This is the outer side wall of a wheel bay in a welded chassis; 600 a year. Datum: mid-length (y) and floor (z).

- End plates: inner faces 425 apart, outer faces 445, slots 10.4 × 40.4 at z = 75.
- Covers: below at z = 14, above at z = 140.
- Two axle heads, 48, at y = ±97, z = 67.5, each loading the wall with up to 33 kN. An idler pin, 40, at y = 0, z = 77.4. All must line up with finished bores in an inner wall.
- Bearing caps over the axles, 73 in radius, hollow from radius 30 to 50; six M10 each on radius 60 at 0, 60, 120, 180, 215 and 325°.
- Drivers must reach M8 screws around (−167.2, 74.5), radius 35, every 60° from 24.3°, and M5 at 114.3° and 234.3°; also M4 around (167.2, 74.5), radius 31, at 60, 180 and 300°.
- An 8 mm hexagon rod passes at (191.2, 74.5).

The frame is also clamped by this wall for boring.

Even without help from the cap, 33 kN on a 48 mm head in a 10 mm wall is 33,000 / (48 × 10) = 69 MPa. Bending asks more, for the wall is held only at its ends, 115.5 mm from the nearer axle. With both heads at 33 kN, and the ends taken as free to turn, the moment is 33,000 × 115.5 = 3.81 million N·mm. Across an axle's bore and the two fixture holes in line with it, the section modulus is 15,800 mm³, which gives 241 MPa against a yield point of 355 MPa, so 10 mm S355 is enough. It is laser cut, 126 mm high, with a 40 mm tab at each end for the slots.

The three seats cannot be finished in the flat, because welding moves them. They are left out of the laser cut and bored after the last weld, in line with the inner wall. The cap threads are made then too.

The screws behind the wall are reached straight through it: six 12 mm holes for the M8 screws, and five of 9 mm for the smaller ones. The rod measures 9.2 mm over its corners and gets a 10 mm hole.

Four more 9 mm holes lie 40 mm above and below the axles. They take the fixture's screws, and the hollow caps cover them afterwards. The two long edges of the outer face are chamfered.

CAD program (build123d, mm):

```python
"""Outer wall. X is the brief's y and Y its z; Z = 0 is the inner face, and Z = 10 the outer one."""

import math
from build123d import *

CHASSIS_L = 445
SKIRT_Z = 14
SIDE_Z = 140
END_T, OUTER_T = 10, 10
TAB_Z = 75
TAB_H = 40
WALL_L = CHASSIS_L - 2 * END_T
CLEAR = {2.5: 2.9, 3: 3.4, 4: 4.5, 5: 5.5, 8: 9, 10: 11, 12: 13.5}  # clearance holes
LEAD = 0.5  # lead-in on seats, bores and shaft ends
EDGE_BREAK = 0.5  # on the cut edges of frame and turntable that a hand meets
WHEEL_D = 135
AXLE_Y = 97
AXLE_Z = WHEEL_D / 2
AXLE_HEAD_D = 48
CAP_BOLT_R = 60
CAP_SCREW = 10
CAP_ANGLES = (0, 60, 120, 180, 215, 325)  # the lowest two are drawn up to stay clear of the wall's lower edge
CAP_HOLES = [(CAP_BOLT_R * math.cos(math.radians(a)), CAP_BOLT_R * math.sin(math.radians(a))) for a in CAP_ANGLES]
CLAMP_R = 40
MODULE = 3
PINION_TEETH, GEAR_TEETH, IDLER_TEETH = 14, 33, 32
PINION_CENTRES, IDLER_CENTRES = (MODULE * (teeth + GEAR_TEETH) / 2 for teeth in (PINION_TEETH, IDLER_TEETH))
PINION_Z, IDLER_Z = 74.5, AXLE_Z + math.sqrt(IDLER_CENTRES**2 - AXLE_Y**2)
MESH_ANGLE = -math.degrees(math.asin((PINION_Z - AXLE_Z) / PINION_CENTRES))  # from the pinion to its axle
PINION_Y = AXLE_Y + PINION_CENTRES * math.cos(math.radians(MESH_ANGLE))
PIN_D = 40
DOWEL_ANGLE = 120
FLANGE_BOLT_R = 35
BRACKET_ANGLES, SUNK_ANGLES = (90, 150, 210, 270), (-30, 30)  # from the axle: four screws hold the bracket too, two lie flush behind the drive gear
ACCESS_D = 12
SMALL_ACCESS_D = 9
BRAKE_BOLT_R = 31
BRAKE_ANGLES = (0, 120, 240)
RELEASE_R = 24
ROD_HOLE_D = 10


def on_circle(r, angles, turned=0, centre=(0, 0)):
    return [(centre[0] + r * math.cos(math.radians(a + turned)), centre[1] + r * math.sin(math.radians(a + turned))) for a in angles]


def wall_outline(top, stock=0, short=0):
    """A lengthwise wall with a tab at each end; its Y is the height above the floor."""
    with BuildSketch() as outline:
        with Locations((0, (SKIRT_Z + top) / 2)):
            Rectangle(WALL_L + 2 * stock, top - SKIRT_Z)
        with Locations((0, TAB_Z)):
            Rectangle(CHASSIS_L - 2 * short, TAB_H + 2 * stock)
    return outline.sketch


SEATS = [(-AXLE_Y, AXLE_Z), (AXLE_Y, AXLE_Z)]
IDLER_AT = (0, IDLER_Z)
PINION_AT = (-PINION_Y, PINION_Z)
WALL_BOLTS, WALL_SUNK, WALL_DOWELS = (on_circle(FLANGE_BOLT_R, angles, MESH_ANGLE, PINION_AT) for angles in (BRACKET_ANGLES, SUNK_ANGLES, (DOWEL_ANGLE, -DOWEL_ANGLE)))
BRAKE_BOLTS, RELEASE_AT = on_circle(BRAKE_BOLT_R, BRAKE_ANGLES), (PINION_Y + RELEASE_R, PINION_Z)
WALL_CLAMPS = [(y, z + way * CLAMP_R) for y, z in SEATS for way in (1, -1)]  # under the caps, to hold the frame on the mill
WALL_TAPS = [(y + u, z + v) for y, z in SEATS for u, v in CAP_HOLES]
OUTER_BORES = [(SEATS, AXLE_HEAD_D), ([IDLER_AT], PIN_D)]
OUTER_HOLES = [
    (WALL_BOLTS + WALL_SUNK, ACCESS_D),  # a straight driver reaches each gearbox screw
    (WALL_DOWELS + [(PINION_Y - u, PINION_Z + v) for u, v in BRAKE_BOLTS], SMALL_ACCESS_D),  # and those of gear guard and brake
    ([RELEASE_AT], ROD_HOLE_D),
]


def outer_wall_blank():
    with BuildSketch() as blank:
        add(wall_outline(SIDE_Z))
        for centres, d in OUTER_HOLES:
            with Locations(*centres):
                Circle(d / 2, mode=Mode.SUBTRACT)
        with Locations(*WALL_CLAMPS):
            Circle(CLEAR[8] / 2, mode=Mode.SUBTRACT)
    return blank.sketch


with BuildPart() as wall:
    extrude(outer_wall_blank(), OUTER_T)
    chamfer(wall.faces().sort_by(Axis.Z)[-1].edges().group_by(SortBy.LENGTH)[-1], EDGE_BREAK)
    with Locations(Plane.XY.offset(OUTER_T)):
        for centres, d in OUTER_HOLES:
            with Locations(*centres):
                CounterSinkHole(d / 2, d / 2 + EDGE_BREAK, OUTER_T, 90)
        for centres, d in OUTER_BORES:
            with Locations(*centres):
                CounterSinkHole(d / 2, d / 2 + LEAD, OUTER_T, 90)
        with Locations(*WALL_TAPS):
            Hole(CAP_SCREW / 2)

result = wall.part
```
